A 6.1 kg battery drops into a drone's frame by hand. This part leads it in, carries it and locks it. Datum: battery axis at the upper deck's top face; x backward, z up.

- Battery: 114.4 x 178.4 mm over its ribs, 114.6 x 178.6 mm over the shoe at its foot; a 4 mm wide rib at y = -49 reaches x = 62.5. It must enter one way round only.
- Its wider head (x = -60 to 90, y = ±93.5 at most; 0.8 mm less all round at its underside) rests at z = 16.5 and has a 20 mm wide locking ledge at z = 38.5, ending at x = 93.5.
- Deck openings: open forward into the tank's; to x = 60.8 and y = ±92.8, notched to x = 67 for the rib; 0.8 mm wider all round in the upper deck. Lower deck: z = -59 to -57.5.
- M4 nuts in the upper deck at (±36, ±104).
- Connector: 16 x 44 mm at x = 75, floating 1.5 mm each way.
- Tank's guide: ahead of x = -62.
- Landing load: 520 N down.
- Release by hand, no tools; wet, dusty.
- 4,000 a year.

Collar, flange, guards and latch become one moulding in glass-filled nylon, which is stiff enough to carry the pack and springy enough for the latch.

The collar runs through both decks, down to z = -79.5, so that their edges hold the pack upright sideways and backward. Ahead of it there is no deck edge; there the flange and its four screws hold the collar. Its wall is about 2 mm. Draft opens the bore upward: 0.4 mm clearance all round at the bottom, 1.3 mm at the top, which helps the pack in; its shoe passes the bottom with 0.3 mm. A bulge in the collar takes the tall rib; turned round, the pack won't enter.

The head stands on the collar's rim. On some 900 mm² there, 520 N gives 0.6 MPa. A 2.5 mm flange spreads the load on the deck, but stops short on the tank's side, where there is no room. A window lets the connector float.

The latch is a tongue with a 2.5 mm barb, 36 mm above its root and 2.6 mm thick there. Bending it the 2 mm that clear the ledge strains it by 3 x 2.6 x 2 / (2 x 36²) = 0.6%. Low cheeks at both sides guard the head.

The model, in build123d:

```python
"""Battery guide. A collar through both decks; the battery's head rests on its rim, under the latch.

x and y start at the battery's axis; the upper deck's top face, the brief's datum, lies at z = 279.5.
"""

import math
from build123d import *

UP = (0, 0, 1)
SIDES = (-1, 1)
CLEAR = {2: 2.4, 3: 3.4, 4: 4.5}
WALL = 2
DRAFT = 1
ROOT_R = WALL / 2  # in the inside corners of mouldings
SHUT_OFF = 3  # lean of the edges along which a mould's halves shut on each other
ARM_Z = 250
BEAM_H = 56
DECK_T = 1.5
BAY_HIGH = ARM_Z + BEAM_H / 2
DECK_TOP = BAY_HIGH + DECK_T
CASE_L = 110
CASE_W = 174
CASE_HIGH = 296
KEY_Y, KEY_RIB = -49, 7  # one tall rib lets the pack in one way round only
HEAD_SEAM = 318
PLUG_X = 75
PLUG_L = 16
PLUG_W = 44
SOCKET_FLOAT = 1.5
GUIDE_LOW, GUIDE_WALL = 200, 2.5
GUTTER_R = 0.7  # rounds the whole floor between the guide's collar and its cheeks
GUIDE_SCREWS = [(x, s * 104) for x in (-36, 36) for s in SIDES]
LATCH_X, LATCH_W, LATCH_BARB, LATCH_HOOK = 94, 20, 2.5, HEAD_SEAM + 0.2


def slope(degrees):
    return math.tan(math.radians(degrees))


def rectangle(length, width, radius=0, x=0, y=0):
    return [(x + i * length / 2, y + j * width / 2, radius) for i, j in ((-1, -1), (1, -1), (1, 1), (-1, 1))]


def both_sides(half):
    """An outline that is symmetric about the x axis, from the corners of one half."""
    return [*half, *[(x, -y, *rest) for x, y, *rest in reversed(half)]]


def outline(corners, plane=Plane.XY, inset=0, holes=()):
    """A sketch through corners (x, y) or (x, y, radius), less round holes (x, y, d)."""
    points = [corner[:2] for corner in corners]
    clockwise = sum(p[0] * q[1] - q[0] * p[1] for p, q in zip(points, points[1:] + points[:1])) < 0
    with BuildSketch(plane) as sketch:
        with BuildLine():
            Polyline(points[::-1] if clockwise else points, close=True)
        make_face()
        for x, y, *radius in corners:
            if any(radius):
                fillet(sketch.vertices().sort_by_distance((x, y, 0))[0], radius[0])
        if inset:
            offset(amount=-inset, kind=Kind.INTERSECTION)
        for x, y, d in holes:
            with Locations((x, y)):
                Circle(d / 2, mode=Mode.SUBTRACT)
    return sketch.sketch


def turned(profile, at=(0, 0, 0), along=UP, mode=Mode.ADD):
    """Revolves a profile of (radius, height) corners."""
    base = Plane(origin=at, z_dir=along)
    return revolve(outline(profile, Plane(origin=at, x_dir=base.x_dir, z_dir=-base.y_dir)), Axis(at, along), mode=mode)


def posts(places, d, root, tip, draft=DRAFT, mode=Mode.ADD):
    """Upright bosses or cored holes, d across at the root and drafted toward the tip."""
    post = turned([(0, root), (d / 2, root), (d / 2 - abs(tip - root) * slope(draft), tip), (0, tip)], mode=Mode.PRIVATE)
    with Locations(*places):
        add(post, mode=mode)


def prism(corners, root, tip, draft=0, inset=0, mode=Mode.ADD):
    """An upright extrusion that narrows from root to tip by its draft."""
    extrude(outline(corners, Plane.XY.offset(root), inset), tip - root, taper=draft, mode=mode)


def across(corners, width, y=0, mode=Mode.ADD):
    """A side profile (x, z), extruded evenly about y."""
    extrude(outline(corners, Plane.XZ.offset(-y)), width / 2, both=True, mode=mode)


def trim(point, normal, inset):
    """Cuts away what lies outside a plane, set in by inset."""
    normal = Vector(normal).normalized()
    split(bisect_by=Plane(origin=Vector(point) - normal * inset, z_dir=normal), keep=Keep.BOTTOM)


def round_roots(builder, z, radius=ROOT_R):
    """Rounds the inside corners that lie at the height z."""
    fillet(builder.edges().filter_by_position(Axis.Z, z - 0.01, z + 0.01).filter_by(lambda edge: edge.is_interior), radius)


def key_way(grow):
    """The outline of the battery's key rib, grown all round."""
    return rectangle(KEY_RIB + 2 * grow, 3 + 2 * grow, 0.5 + grow, (CASE_L + KEY_RIB) / 2, KEY_Y)


GUIDE_BORE = rectangle(CASE_L + 5.2, CASE_W + 5.2, 7.6)
GUIDE_TOP = DECK_TOP + GUIDE_WALL
LATCH_ROOT_W = LATCH_W + 2
LATCH_WINDOW = rectangle(LATCH_BARB + 3, LATCH_ROOT_W, 0, LATCH_X + 0.4 - (LATCH_BARB + 3) / 2)


def guide_cheek(side):
    """Guards the battery's head; its foot lies in the flange."""
    section = [(93, DECK_TOP), (98, DECK_TOP), (98, GUIDE_TOP), (96.6, GUIDE_TOP, GUIDE_WALL / 2), (96.2, HEAD_SEAM), (94.4, HEAD_SEAM), (94, GUIDE_TOP, GUTTER_R), (93, GUIDE_TOP)]
    with BuildPart() as cheek:
        extrude(outline([(side * y, *rest) for y, *rest in section], Plane.YZ.offset(-48)), 116)
        across([(-48, DECK_TOP), (-48, GUIDE_TOP), (-46, HEAD_SEAM - 8), (20, HEAD_SEAM - 2), (68, GUIDE_TOP), (68, DECK_TOP)], 2 * CASE_W, mode=Mode.INTERSECT)
    return cheek.part


def trim_latch_sides():
    for side in SIDES:
        trim((0, side * LATCH_ROOT_W / 2, GUIDE_TOP), (0, side, slope(SHUT_OFF)), 0)


def latch():
    hook, top = LATCH_HOOK, HEAD_SEAM + 14
    foot = [(LATCH_X + 0.4, GUIDE_TOP), (LATCH_X + 0.4, DECK_TOP), (LATCH_X + 5, DECK_TOP), (LATCH_X + 5, GUIDE_TOP), (LATCH_X + 3, GUIDE_TOP, GUIDE_WALL / 2)]
    with BuildPart() as arm:
        across([*foot, (LATCH_X + 2.1, top), (LATCH_X + 0.4, top), (LATCH_X, hook + 7),
                (LATCH_X - LATCH_BARB, hook + 1), (LATCH_X - LATCH_BARB, hook), (LATCH_X, hook)], LATCH_ROOT_W + 2)
        trim_latch_sides()
    return arm.part


flare = (CASE_HIGH - GUIDE_LOW) * slope(0.55)
with BuildPart() as collar:
    for end in (GUIDE_LOW, CASE_HIGH):
        prism(GUIDE_BORE, DECK_TOP, end, 0.55, -flare - WALL)
        prism([(x, y, 4) for x, y, _ in key_way(4.6)], DECK_TOP, end, 0.55)
with BuildPart() as guide:
    add(collar.part)
    prism(rectangle(2 * CASE_L, 2 * CASE_W), DECK_TOP, GUIDE_TOP)
    round_roots(guide, DECK_TOP)
    round_roots(guide, GUIDE_TOP, GUTTER_R)
    prism(both_sides([(-52, 112, 6), (66, 112, 10), (LATCH_X + 6, 44, 6)]), DECK_TOP - WALL, GUIDE_TOP + WALL, mode=Mode.INTERSECT)  # no flange toward the tank
    add(collar.part)
    add([guide_cheek(side) for side in SIDES])
    prism(GUIDE_BORE, CASE_HIGH, GUIDE_LOW, 0.55, -flare, Mode.SUBTRACT)
    prism(key_way(2.7), CASE_HIGH, GUIDE_LOW, 0.55, mode=Mode.SUBTRACT)
    add(latch())
    for window in (LATCH_WINDOW, rectangle(PLUG_L + 2 * SOCKET_FLOAT, PLUG_W + 2 * SOCKET_FLOAT, 2, PLUG_X)):
        prism(window, DECK_TOP, GUIDE_TOP, mode=Mode.SUBTRACT)
    posts(GUIDE_SCREWS, CLEAR[4], DECK_TOP, GUIDE_TOP, 0, Mode.SUBTRACT)

result = guide.part
```
